Vacuum of 41 kPa below ambient reaches a wafer pre-aligner's chuck through a 3/2 valve 16 mm wide, and this block links valve, chuck line, supply line and a vacuum sensor that must read the chuck's side whatever the valve does. Seen on the valve's mounting face and measured from its chuck port (y across, z up), the supply port is at z -4, both ports are 2 mm, and M2.5 screws at (5, 7) and (-5, -7) reach 5 mm in. The chuck line's M5 elbow seats at y 26 and the supply's M5 fitting points down from z -20; the sensor, also M5 and 12 mm across flats, goes opposite the elbow, and the back lies against a motor mount with M3 threads at y ±18, z 14, for screws 25 mm long that may enter it by 9 mm. Yearly need: 400.

Four connections have to meet in a small space without leaking. I mill a block of 6061, 16 x 52 x 40 mm, drill the passages and anodise it.

The chuck's passage runs straight through from side to side. The elbow closes one end and the sensor the other, so no drilling needs a plug, and the sensor always sees the chuck's vacuum. The valve's upper port opens into this passage from the front.

The supply is a blind 2.5 mm hole from below. It meets the valve's lower port, and its tip ends 1 mm short of the chuck's passage. If the two met, the valve would be bypassed and could no longer release the wafer.

The thickness of 16 mm gives the sensor's hexagon, 13.9 mm over its corners, a full face to seal on. It also lets the M3 x 25 screws enter the motor mount by 9 mm. The valve's threads are 6.5 mm deep for screws that reach 5, and stay blind.

The model, in FreeCAD:

```python
"""Manifold."""

import FreeCAD as App
import Part
from FreeCAD import Vector

PX = Vector(1, 0, 0)
PY = Vector(0, 1, 0)
NY = Vector(0, -1, 0)
NZ = Vector(0, 0, -1)
PITCH = {2.5: 0.45, 3: 0.5, 4: 0.7, 5: 0.8}
CLEAR = {2.5: 2.9, 3: 3.4, 4: 4.5}
TAP_DEPTH = {2.5: 6.5, 3: 8, 4: 10, 5: 6}
PORT_Y = 26
TUBE_BORE = 2.5
PORT_THREAD = 5
MANIFOLD_T, MANIFOLD_H = 16, 40
MANIFOLD_SCREWS = [(-18, 14), (18, 14)]  # y, z
VALVE_W = 16
VALVE_PORT = 2
VALVE_PORT_PITCH = 4
VALVE_SCREWS = [(5, 7), (-5, -7)]  # y, z


def bore(point, way, d, depth):
    """A hole from a point on a face that looks the given way."""
    return [Part.makeCylinder(d / 2, depth, point - way * depth, way)]


def drill(point, way, d, depth):
    """A hole that ends in the drill's point."""
    tip = 0.3 * d
    cone = Part.makeCone(0, d / 2, tip, point - way * (depth + tip), way)
    return bore(point, way, d, depth) + [cone]


def tap(point, way, d):
    """A blind thread, drilled three pitches deeper."""
    depth = TAP_DEPTH[d]
    return bore(point, way, d, depth) + bore(point, way, d - PITCH[d], depth + 3 * PITCH[d])


manifold = Part.makeBox(MANIFOLD_T, 2 * PORT_Y, MANIFOLD_H,
                        Vector(-MANIFOLD_T / 2, -PORT_Y, -MANIFOLD_H / 2))

holes = []
for way in (PY, NY):  # chuck line and sensor
    port = way * PORT_Y
    holes += tap(port, way, PORT_THREAD)
    holes += drill(port, way, PORT_THREAD - PITCH[PORT_THREAD], PORT_Y - VALVE_W / 2)
holes += bore(PY * PORT_Y, PY, TUBE_BORE, 2 * PORT_Y)

supply = Vector(0, 0, -MANIFOLD_H / 2)
holes += tap(supply, NZ, PORT_THREAD)
holes += drill(supply, NZ, TUBE_BORE, MANIFOLD_H / 2 - VALVE_PORT_PITCH + VALVE_PORT / 2)

for z in (0, -VALVE_PORT_PITCH):
    holes += bore(Vector(MANIFOLD_T / 2, 0, z), PX, VALVE_PORT, MANIFOLD_T / 2)
for y, z in VALVE_SCREWS:
    holes += tap(Vector(MANIFOLD_T / 2, y, z), PX, 2.5)
for y, z in MANIFOLD_SCREWS:
    holes += bore(Vector(MANIFOLD_T / 2, y, z), PX, CLEAR[3], MANIFOLD_T)

for hole in holes:
    manifold = manifold.cut(hole).removeSplitter()

result = manifold
Part.show(result)
```
